- Closes the hose opening in a sheet-metal valve box, and keeps six lines off the cut edge.
- Opening: a notch 79 mm wide in a 2 mm wall, open at the top. Datum is its lower left corner, seen from inside the box; the lid closes 28.5 mm above it.
- All lines cross the wall 9.5 mm above the datum.
- Line centres from the left: 4 mm hoses at 5 and 15 mm, 6 mm hoses at 26 and 38 mm, the 13 mm sleeve of an elbow fitting at 52 mm, a 10 mm hose at 69 mm.
- The lines are already connected inside when they are laid into the wall.
- Behind the wall there is 3 mm of room before the valve block.
- Oil mist and glass dust outside; no pressure.
- 120 a year.

Since the lines are connected first, closed holes would mean threading each hose. I make a comb instead: six round holes, each with a plain knife slit up to the top edge, through which the lines are pressed in before the lid goes on. The rubber bends aside for the line and shuts above it.

It is cut from 2 mm NBR sheet, which withstands the oil mist and fits the 3 mm behind the wall. The sheet laps the notch by 8 mm at both sides and below, as a strip for the glue, and ends level with the lid. That makes it 95 × 36.5 mm.

Each hole is centred on its line and as wide as the line: 4 and 6 mm for the thin hoses, 10 mm for the thick one, and 13 mm for the elbow's sleeve. The teeth between them are at least 4.5 mm wide, enough to spring upright again once the hoses are pressed in.

Open slots, 0.5 to 2 mm wider than the lines, would be easier to lay them into but wouldn't close the opening: above and around the lines they would leave about 790 mm² open, 35% of the notch, and oil mist and glass dust would get in. A slit takes no rubber away. The program draws it 0.1 mm wide only to show it; it is cut as a single line.

CAD program (build123d, mm):

```python
"""Hose grommet. A rubber comb behind the notch in the front wall; x runs along the box and y up. The notch's lower left corner, seen from inside, is at x = 41, y = 15.5."""

from build123d import *

BOX_T = 2
BOX_LOW = -12
BOX_TOP = 46
MANIFOLD = (52, 286, 16)
GASKET_T = 2
MANIFOLD_Z = BOX_LOW + BOX_T + GASKET_T
DECK = MANIFOLD_Z + MANIFOLD[2]
LANE = {"whistle": -16.5, "alarm": -16.5, "booster pilot": -16.5, "load": -16.5, "up": -16.5, "unloaded": -16.5, "lift": -11.5, "exhaust": -11.5,
        "sense": -6.5, "supply": 0, "gripped": 6.5, "empty": 6.5, "suction": 11.5, "blow-off": 16.5}  # places across the valve block, square to the wall; the comb's shape doesn't use them
ELBOWS = {name: (LANE[name], y, hose) for name, y, hose in (("supply", 110, 10), ("lift", 93, 10), ("suction", 79, 6), ("blow-off", 67, 6), ("gripped", 56, 4), ("sense", 46, 4))}
ELBOW_Z = 17
HOSE_NOTCH = (41, 120, 15.5)
COMB_T, COMB_LAP, COMB_HOLES = 2, 8, {"supply": 10, "lift": 13, "suction": 6, "blow-off": 6, "gripped": 4, "sense": 4}  # each as wide as its line; "lift" takes the elbow's sleeve
SLIT = 0.1  # a single knife cut, drawn so wide only to show it

left, right, low, top = HOSE_NOTCH[0] - COMB_LAP, HOSE_NOTCH[1] + COMB_LAP, HOSE_NOTCH[2] - COMB_LAP, BOX_TOP - BOX_T
with BuildPart() as piece:
    with BuildSketch():
        with Locations((left, low)):
            Rectangle(right - left, top - low, align=Align.MIN)
        for name, width in COMB_HOLES.items():
            with Locations((ELBOWS[name][1], DECK + ELBOW_Z)):
                Circle(width / 2, mode=Mode.SUBTRACT)
                Rectangle(SLIT, top - DECK - ELBOW_Z, align=(Align.CENTER, Align.MIN), mode=Mode.SUBTRACT)
    extrude(amount=COMB_T)

result = piece.part
```
